- Design the compound gear that takes the motor's speed down by the first step and drives the next wheel in a hobby servo.
- Datum: the fixed shoulder under the gear, on its pin's axis.
- Pin: hardened steel, Ø1.2. Another gear turns above it from 3.0 mm.
- Driver: brass pinion, 8 teeth, module 0.3, 20°, shift +0.35 module, height −0.5 to 1.5 mm, at 8.25 mm centres.
- Driven: wheel of 45 teeth, module 0.3, 25°, shift −0.2 module, height 1.25 to 2.75 mm, on the same axis as the driver.
- On the opposite side, a fixed pedestal of Ø6.6 stands 10.8 mm away.
- Stall torque 14 mN m, both ways; 1,800 rpm; greased; −10 to 50 °C.
- Low free play matters. Yearly need: 100,000.

Both meshes share 8.25 mm centres, so the counts follow: 55 − 8 = 47 teeth on the wheel and 55 − 45 = 10 on the pinion. The wheel's tips reach 7.25 mm and pass the pedestal by about 0.25 mm.

Loads are light on the wheel, 14 / 7.05 = 2 N, so a 0.9 mm face is enough and leaves height for the next stage. The pinion sees 14 / 1.5 = 9 N. It takes the full 1.5 mm face of its mate and is shifted outward by 0.2 module to thicken its roots.

I mould the gear in acetal, which runs well on a greased steel pin and against brass. The bore is reamed to 1.23 mm after moulding, because shrinkage alone would not hold 0.03 mm of play. The total height of 2.8 mm leaves 0.1 mm at each end. Backlash is 0.06 mm on the wheel and 0.05 mm on the pinion.

The part in CadQuery (millimetres):

```python
"""First gear. Its underside is on z = 0, 0.1 mm above the fixed shoulder; the driver lies toward +y."""

import math
import cadquery as cq

DECK_UNDER = 18.0
LEAD_IN = 0.3


class Stage:
    def __init__(self, module, pinion, wheel, shift, face, angle, addendum, root_gap, backlash, relief=0):  # shift, addendum, root gap and relief in modules
        self.module, self.pinion, self.wheel = module, pinion, wheel
        self.shift, self.face, self.angle = shift, face, angle
        self.addendum, self.root_gap = addendum, root_gap
        self.backlash, self.relief = backlash, relief


FIRST = Stage(0.3, 8, 47, 0.35, 0.9, 20, 1.0, 0.25, 0.06)
SECOND = Stage(0.3, 10, 45, 0.2, 1.5, 25, 0.95, 0.2, 0.05)
WHEEL_GAP, END_FLOAT = 0.25, 0.1  # between wheels, and at each thrust face
CENTRE_SEAT_L = 2.0  # length of the pin's seat, up to the shoulder under the gear
FIRST_Z = DECK_UNDER + CENTRE_SEAT_L + END_FLOAT  # undersides of this wheel, the driven wheel and the gear above, as heights in the servo
SECOND_Z = FIRST_Z + FIRST.face + WHEEL_GAP
FINAL_Z = SECOND_Z + SECOND.face + WHEEL_GAP
GEAR_BORE = 1.23


def polar(radius, angle):
    return radius * math.cos(angle), radius * math.sin(angle)


def gear_outline(stage, teeth, shift, first_tooth):
    """Involute spur teeth with fully rounded roots; first_tooth is the direction of one tooth, in degrees."""
    module, pressure = stage.module, math.radians(stage.angle)
    pitch = module * teeth / 2
    base, tip, root = pitch * math.cos(pressure), pitch + module * (stage.addendum + shift), pitch - module * (stage.addendum + stage.root_gap - shift)
    foot = root + 0.35 * module
    start = max(base, foot)
    radii = [foot, *(start + (tip - start) * (k / 4) ** 1.5 for k in range(5))]

    def half_angle(radius):
        roll = math.acos(min(base / radius, 1))
        thickness = math.pi / 2 + 2 * shift * math.tan(pressure) - stage.backlash / module / 2
        return thickness / teeth + math.tan(pressure) - pressure - math.tan(roll) + roll

    step = 2 * math.pi / teeth
    outline = cq.Workplane("XY").moveTo(*polar(foot, math.radians(first_tooth) - half_angle(foot)))
    for tooth in range(teeth):
        middle = math.radians(first_tooth) + tooth * step
        rising = [polar(r, middle - half_angle(r)) for r in radii]
        falling = [polar(r, middle + half_angle(r)) for r in radii]
        if start > foot:
            outline = outline.lineTo(*rising[1])
        outline = (
            outline.spline(rising[2:], includeCurrent=True)
            .lineTo(*falling[-1])
            .spline(falling[-2:0:-1], includeCurrent=True)
        )
        if start > foot:
            outline = outline.lineTo(*falling[0])
        outline = outline.threePointArc(polar(root, middle + step / 2), polar(foot, middle + step - half_angle(foot)))
    return outline.close()


def pinion_outline(stage, toward):
    """A pinion, with a tooth toward its wheel."""
    return gear_outline(stage, stage.pinion, stage.shift - stage.relief, toward)


def wheel_outline(stage, toward):
    """A wheel, with a gap toward its pinion."""
    return gear_outline(stage, stage.wheel, -stage.shift - stage.relief, toward + 180 / stage.wheel)


FIRST_GEAR_H = FINAL_Z - END_FLOAT - FIRST_Z

result = (
    wheel_outline(FIRST, 90)
    .extrude(FIRST.face)
    .union(pinion_outline(SECOND, 90).extrude(FIRST_GEAR_H))
    .faces(">Z")
    .workplane(origin=(0, 0, 0))
    .hole(GEAR_BORE)
    .faces("<Z")
    .edges(cq.selectors.NearestToPointSelector((0, 0, 0)))
    .chamfer(LEAD_IN / 2)
)
```
